A closed, dust-tight box for a laser marker's optics, 400 a year. Origin: lens axis at the box's underside, x forward, z up.

End plates sit at x -300 and 104, with M4 screws on a 101 x 80 mm rectangle centred at z 46.5. A column stands from y 61.

Fixed from below: shelf, M4 at x -215 and -195, y -47 and 23; isolator clamps, M4 at x -155 and -55, y -8.5 and 33.5; scanner block, M4 countersunk at (-6, 35) and (36, 35); lens adapter, M3 on a 53 mm square, with a Ø58 hole through which the lens rises to z 9.5. Clamps and block stand at z 6; the scanner reaches z 84.

A Ø20 pointer ball, centred at x 89, z 10.4, rests in the underside; its M3 screws are at y ±15.

Optics are aligned from above. The lid is 403 x 84 x 3 mm, with eight M3 screws at y ±37, x -290, -162, -34 and 94, on foam 6 mm wide and 1.5 mm thick.

The section is the same over all 404 mm, so I extrude it in 6063-T6, then saw, mill and tap it and anodise it. At 400 a year that is about 160 m of profile.

It is a closed box, 112 mm wide and 93 mm high, with 3 mm side walls. The floor fills the 6 mm under the optics, and the shelf's M4 and the adapter's M3 threads are cut in it. The cavity ends at z 86.5, which leaves 2.5 mm above the scanner. Open ports in the four corners are tapped M4 for the end plates, so no separate corner blocks are needed.

Alignment from above needs a window, milled 364 x 52 mm with R9 corners. The roof round it is stepped in the extrusion: a seat for the lid and, 1 mm deeper, a bed for the foam. The lid presses the 1.5 mm foam to 1 mm and then meets metal.

The ball sits on the edge of an 18 mm hole in the floor, which it also closes.

The model, in CadQuery:

```python
"""Housing."""

import math
import cadquery as cq

CORE = {3: 2.5, 4: 3.3, 5: 4.2, 6: 5}
CLEAR = {3: 3.4, 4: 4.5, 5: 5.5, 6: 6.6}
SINK = {3: 6.8, 4: 9.3, 5: 11.6, 6: 13.5}  # ISO 10642 heads lie just under the face


def grid(dx, dy, x=0, y=0):
    """Four points, dx by dy apart about x, y."""
    return [(x + i * dx / 2, y + j * dy / 2) for i, j in ((-1, -1), (1, -1), (1, 1), (-1, 1))]


SHEET = 3
COLUMN_X = 85
BRACKET_XS = (-10, 10)
SHELF_YS = (-47, 23)
HEAD_X = 290
HEAD_REAR, HEAD_FRONT, HEAD_W, HEAD_H, HEAD_TOP_R, HEAD_LOW_R = -300, 104, 112, 93, 9, 3
HEAD_WALL, HEAD_FLOOR, HEAD_BOSS, HEAD_TAP = 3, 6, 4.5, 10
HEAD_PORTS = grid(101, 80, 0, HEAD_H / 2)
COVER_W = 84
COVER_PROUD = 1
COVER_PLAY, COVER_PITCH, ROOF_T, WINDOW, WINDOW_R = 0.5, (128, 74), 4.5, (364, 52), 9
GASKET_W = 6
GASKET_ROOM = 1
HEAD_MID, COVER_Z = (HEAD_REAR + HEAD_FRONT) / 2, HEAD_H + COVER_PROUD - SHEET
ADAPTER_H = 31
ADAPTER_SCREWS = grid(53, 53)
LENS_L, LENS_SHOULDER, LENS_HOLE, WORK_DISTANCE = 50, 40.5, 58, 181
MIRROR_GAP = 12.5
BLOCK_SCREWS = ((-6, 35), (36, 35))
CLAMP_PITCH = 42
CLAMP_XS = (-155, -55)
POINTER_TILT = 21
BALL_D = 20
BALL_SEAT = 18
HOLDER_SCREWS = ((0, -15), (0, 15))
BALL_RISE = math.sqrt(BALL_D ** 2 - BALL_SEAT ** 2) / 2  # from the hole's upper edge to the ball's centre
POINTER_Z = HEAD_FLOOR + BALL_RISE
FOCUS_Z = LENS_SHOULDER - ADAPTER_H - LENS_L - WORK_DISTANCE
POINTER_X = (POINTER_Z - FOCUS_Z) * math.tan(math.radians(POINTER_TILT))
SHELF_SCREWS = [(COLUMN_X - HEAD_X + x, y) for x in BRACKET_XS for y in SHELF_YS]
CLAMP_SCREWS = [(x, MIRROR_GAP + side * CLAMP_PITCH / 2) for x in CLAMP_XS for side in (-1, 1)]
POINTER_SCREWS = [(POINTER_X + x, y) for x, y in HOLDER_SCREWS]
COVER_SCREWS = [(HEAD_MID + (k - 1.5) * COVER_PITCH[0], side * COVER_PITCH[1] / 2) for k in range(4) for side in (-1, 1)]
HEAD_L = HEAD_FRONT - HEAD_REAR


def rear_plane(z=0):
    """Sketch plane in (y, z) at the rear end."""
    return cq.Workplane("YZ", origin=(HEAD_REAR, 0, z))


def screw_ports(cavity, places, core, boss, middle):
    """Bosses with open screw ports in the corners of an extruded section."""
    for x, y in places:
        out_x, out_y = math.copysign(1, x - middle[0]), math.copysign(1, y - middle[1])
        bosses = (
            rear_plane()
            .moveTo(x, y).circle(boss).extrude(HEAD_L)
            .moveTo(x + out_x * boss / 2.2, y).circle(boss * 0.7).extrude(HEAD_L)
            .moveTo(x, y + out_y * boss / 2.2).circle(boss * 0.7).extrude(HEAD_L)
        )
        port = rear_plane().moveTo(x, y).circle(core / 2).extrude(HEAD_L)
        slot = (
            rear_plane()
            .transformed(rotate=(0, 0, math.degrees(math.atan2(-out_y, -out_x))), offset=(x, y, 0))
            .rect(boss + 1, core / 2, centered=(False, True))
            .extrude(HEAD_L)
        )
        cavity = cavity.cut(bosses).union(port).union(slot)
    return cavity


# A closed box; its roof is stepped for the cover and, deeper, for the gasket.
cavity = (
    rear_plane(HEAD_FLOOR)
    .rect(HEAD_W - 2 * HEAD_WALL, COVER_Z - ROOF_T - HEAD_FLOOR, centered=(True, False))
    .extrude(HEAD_L)
)
cavity = screw_ports(cavity, HEAD_PORTS, CORE[4], HEAD_BOSS, (0, HEAD_H / 2))

housing = (
    rear_plane()
    .rect(HEAD_W, HEAD_H, centered=(True, False))
    .extrude(HEAD_L)
    .edges("|X and >Z").fillet(HEAD_TOP_R)
    .edges("|X and <Z").fillet(HEAD_LOW_R)
    .cut(cavity)
)
housing = (
    housing.copyWorkplane(rear_plane(COVER_Z))
    .moveTo(0, 0).rect(COVER_W + 2 * COVER_PLAY, SHEET, centered=(True, False)).cutBlind(HEAD_L)
    .moveTo(0, 0).rect(WINDOW[1] + 2 * (GASKET_W + COVER_PLAY), 2 * GASKET_ROOM).cutBlind(HEAD_L)
)

window = (
    cq.Workplane("XY", origin=(HEAD_MID, 0, COVER_Z))
    .rect(*WINDOW)
    .extrude(-ROOF_T)
    .edges("|Z").fillet(WINDOW_R)
)
housing = housing.cut(window)

# Cover screws, then the end plates' screws
housing = (
    housing.copyWorkplane(cq.Workplane("XY", origin=(0, 0, COVER_Z)))
    .pushPoints(COVER_SCREWS).circle(3 / 2).cutBlind(-ROOF_T)
    .copyWorkplane(rear_plane())
    .pushPoints(HEAD_PORTS).circle(4 / 2).cutBlind(HEAD_TAP)
    .copyWorkplane(cq.Workplane("YZ", origin=(HEAD_FRONT, 0, 0)))
    .pushPoints(HEAD_PORTS).circle(4 / 2).cutBlind(-HEAD_TAP)
)

# Floor
housing = (
    housing.copyWorkplane(cq.Workplane("XY"))
    .pushPoints([(0, 0)]).circle(LENS_HOLE / 2).cutBlind(HEAD_FLOOR)
    .pushPoints([(POINTER_X, 0)]).circle(BALL_SEAT / 2).cutBlind(HEAD_FLOOR)
    .pushPoints(CLAMP_SCREWS).circle(CLEAR[4] / 2).cutBlind(HEAD_FLOOR)
    .pushPoints(POINTER_SCREWS).circle(CLEAR[3] / 2).cutBlind(HEAD_FLOOR)
    .pushPoints(SHELF_SCREWS).circle(4 / 2).cutBlind(HEAD_FLOOR)
    .pushPoints(ADAPTER_SCREWS).circle(3 / 2).cutBlind(HEAD_FLOOR)
)

# Countersunk from below; the YX plane faces down and takes (y, x)
housing = (
    housing.copyWorkplane(cq.Workplane("YX"))
    .pushPoints([(y, x) for x, y in BLOCK_SCREWS])
    .cskHole(CLEAR[4], SINK[4], 90, HEAD_FLOOR)
)

result = housing
```
